Two side rails join a model engine's cylinder block to its wooden base and carry two rocking shafts, so 2,000 are needed a year. Take x from the base's middle and heights from the wood. M3 screws enter from below at x = -4 and 25.5, reaching 6.7 mm up. The block's underside is 12 mm up and covers x = -3.5 to 17.5; an M2.5 × 16 screw must pass up into it at x = 7, and 2 mm dowels stand 3 mm down from it at x = 0 and 14. The rocking shafts lie at x = 38.3 and 50.8, 7 mm up, in flanged ball bearings 6 mm across and 2.5 mm wide with 0.6 mm flanges. The rails' outer faces are 28 mm apart, and arms turn between them up to 8.4 mm from the middle plane. A hard push on a lever loads a bearing with 46 N. The rails are in plain view.

One drawing serves both sides if both rails face the same way, with every bearing flange toward the front. The arms leave 5.6 mm at the rear, and 4.76 mm aluminium plate plus a 0.6 mm flange uses 5.36 mm of it. The strip is laser-cut 67 × 12 mm, polished and anodised gold.

The bearing seats are plain 6.02 mm through-holes for retaining compound, and the flange sets the depth. At 7 mm up they keep 2 mm of metal above, ample for 46 N.

All the screws run up through the plate's thickness, so M3 is about the limit: it leaves 0.9 mm on either side. The M3 hole at x = -4 lies partly under the block's edge, so it stops at 8 mm; the one at 25.5 goes through. The M2.5 screw has a 2.7 mm clearance hole. Two 2.02 mm dowel holes, 3.5 mm deep, place the block, and the screw only clamps.

CAD program (FreeCAD, mm):

```python
"""Rail, drawn lying flat: x from the base's middle, y up from the wood, z through the plate."""

import FreeCAD as App
import Part
from FreeCAD import Vector

PLATE = 4.76
RAIL_X0, RAIL_X1, RAIL_H, RAIL_SCREW_X = -7, 60, 12, 25.5
BLIND_SCREW_X, BLIND_TAP = -4, 8  # each rail's second screw, up through the base
DOWEL_D = 2
DOWEL_PITCH = 14
DOWEL_DEPTH = 3.5
BLOCK_X = 7
RAIL_BEARING_D = 6
POWER_X, DISPLACER_X, ROCK_H = 38.3, 50.8, 7
CLEAR_D = 2.7
SLIP = 0.02
RAIL_SEAT_D = RAIL_BEARING_D + SLIP

rail = Part.makeBox(RAIL_X1 - RAIL_X0, RAIL_H, PLATE, Vector(RAIL_X0, 0, 0))

holes = []
for x in (POWER_X, DISPLACER_X):
    # seat of the MF63ZZ bearing
    holes.append(Part.makeCylinder(RAIL_SEAT_D / 2, PLATE, Vector(x, ROCK_H, 0)))

up = Vector(0, 1, 0)
holes.append(Part.makeCylinder(CLEAR_D / 2, RAIL_H, Vector(BLOCK_X, 0, PLATE / 2), up))
for x, depth in ((BLIND_SCREW_X, BLIND_TAP), (RAIL_SCREW_X, RAIL_H)):
    holes.append(Part.makeCylinder(3 / 2, depth, Vector(x, 0, PLATE / 2), up))  # M3

down = Vector(0, -1, 0)
for x in (BLOCK_X - DOWEL_PITCH / 2, BLOCK_X + DOWEL_PITCH / 2):
    holes.append(
        Part.makeCylinder((DOWEL_D + SLIP) / 2, DOWEL_DEPTH, Vector(x, RAIL_H, PLATE / 2), down)
    )

rail = rail.cut(holes)

result = rail
Part.show(result)
```
